This rod links the piston of a prosthetic knee's damper to the eye that the knee's crank pushes. Datum: its lower end.

- Piston: shoulder at 0, with an M12 x 1 stud 14 mm long.
- Cushion ring: floats round the piston's neck, 14.5 mm in bore, and stops against the rod's lower end when the knee flexes.
- Rod eye, of 7075-T6 aluminium: shoulder at 72.2 mm, with a sealed spigot 13 mm across and 5 mm long, then an M12 x 1 stud 14 mm long.
- It slides 41 mm through a seal, a lined guide bush and a wiper, all for a 16 mm rod.
- A valve linkage with a 7 mm washer stands inside it and must pass freely between the two studs.
- Push 7.7 kN, pull 6.5 kN.
- Oil at 385 bar round its lower end and in its bore, up to the spigot's seal; rain and grit round its upper end.
- 400 a year.

The linkage makes it a tube. I drill it 11 mm right through, which is also the tapping size for M12 x 1, so one bore serves both threads and leaves 2 mm round the washer.

The upper end is counterbored 13 mm for the eye's spigot, and is the weakest place. Around it 67 mm² of steel would carry the whole 7.7 kN at 115 MPa; in truth the oil in the bore takes 5.1 kN of it, straight on the spigot. But that oil also loads the wall with a hoop stress of 190 MPa. Even with the full 115 MPa, the two combine to about 275 MPa (von Mises), and 420 stainless yields at about 345 MPa even when annealed. On the chamfered end face only 22 mm² touches the eye: about 350 MPa if thread and oil took no share. Hardened 420 stainless bears that, and so does the softer eye: 7075-T6 yields at about 500 MPa. The pull runs through the threaded sections, with 87 mm² and 75 MPa.

The outside decides how long the seal lasts. After turning, it is induction hardened, ground, and hard chromed to 15.96 mm against grit and rust. The lower edge is broken by only 0.2 mm, which leaves the cushion ring 0.5 mm of face to stop on; the upper by 0.6 mm.

There are no flats for a spanner, which would cut the seal. Both threads are tightened with the rod in a soft split clamp.

CAD program (build123d, mm):

```python
"""Piston rod. Both its threads are tightened with the rod in a split soft clamp.
z runs up the rod's axis from the level of the damper's lower pivot, so the rod's lower end lies at z = 99.5."""

from math import hypot, radians, sqrt, tan
from build123d import *

ROD_PIN = (-26, 12.5)
DAMPER_PIVOT = (-18, -174)
PLAY = 0.04  # running fit, off the shaft
EDGE = 0.4
PIVOT_AHEAD = 2.5
ROD_D, ROD_BORE, ROD_THREAD, ROD_START, EYE_DROP = 16, 11, 12, 99.5, 15
EYE_SPIGOT_D = 13
EYE_SPIGOT_L = 5
EYE_THREAD_L = 14
PISTON_STUD_L = 14
PIN_SPAN = hypot(ROD_PIN[0] - DAMPER_PIVOT[0], ROD_PIN[1] - DAMPER_PIVOT[1])
EYE_Z = sqrt(PIN_SPAN ** 2 - PIVOT_AHEAD ** 2)
ROD_TOP = EYE_Z - EYE_DROP
Z = Vector(0, 0, 1)


def outline(plane, corners, radii=0):
    """A closed polygon on a plane, with a radius (or 0) at each corner."""
    with BuildSketch() as sketch:
        Polygon(*corners, align=None)
        for corner, radius in zip(corners, radii if isinstance(radii, list) else [radii] * len(corners)):
            if radius:
                fillet(sketch.vertices().sort_by_distance((*corner, 0))[0], radius)
    return plane * sketch.sketch


def half_section(*corners, radii=0):
    """The half section (radius, z) of a turned piece."""
    return outline(Plane.XZ, corners, radii)


def hole(at, along, *steps, point=True, sink=0, mode=Mode.SUBTRACT):
    """Cuts a stepped hole from a point; steps are (diameter, depth). Each step ends in a 118 degree drill point, or flat.
    sink: the diameter of a 90 degree countersink."""
    corners = [(0, 0)]
    for (d, depth), (following, _) in zip(steps, [*steps[1:], (0, 0)]):
        corners += [(d / 2, corners[-1][1]), (d / 2, depth)]
        drop = (d - following) / 2 / tan(radians(59)) if point else 0
        corners.append((following / 2, depth + drop))
    if sink:
        corners[1:2] = [(sink / 2, 0), (steps[0][0] / 2, (sink - steps[0][0]) / 2)]
    place = Plane(at, z_dir=along).location
    revolve(place * half_section(*dict.fromkeys(corners)), Axis(at, along), mode=mode)


r, bore = (ROD_D - PLAY) / 2, ROD_BORE / 2
with BuildPart() as rod:
    revolve(half_section((bore, ROD_START), (r - 0.2, ROD_START), (r, ROD_START + 0.2), (r, ROD_TOP - 0.6), (r - 0.6, ROD_TOP), (bore, ROD_TOP)))
    hole((0, 0, ROD_START), Z, (ROD_THREAD, PISTON_STUD_L + 1.5), point=False)
    hole((0, 0, ROD_TOP), -Z, (EYE_SPIGOT_D, EYE_SPIGOT_L + 0.5), (ROD_THREAD, EYE_SPIGOT_L + EYE_THREAD_L + 1.5), point=False, sink=EYE_SPIGOT_D + 2 * EDGE)

result = rod.part
```
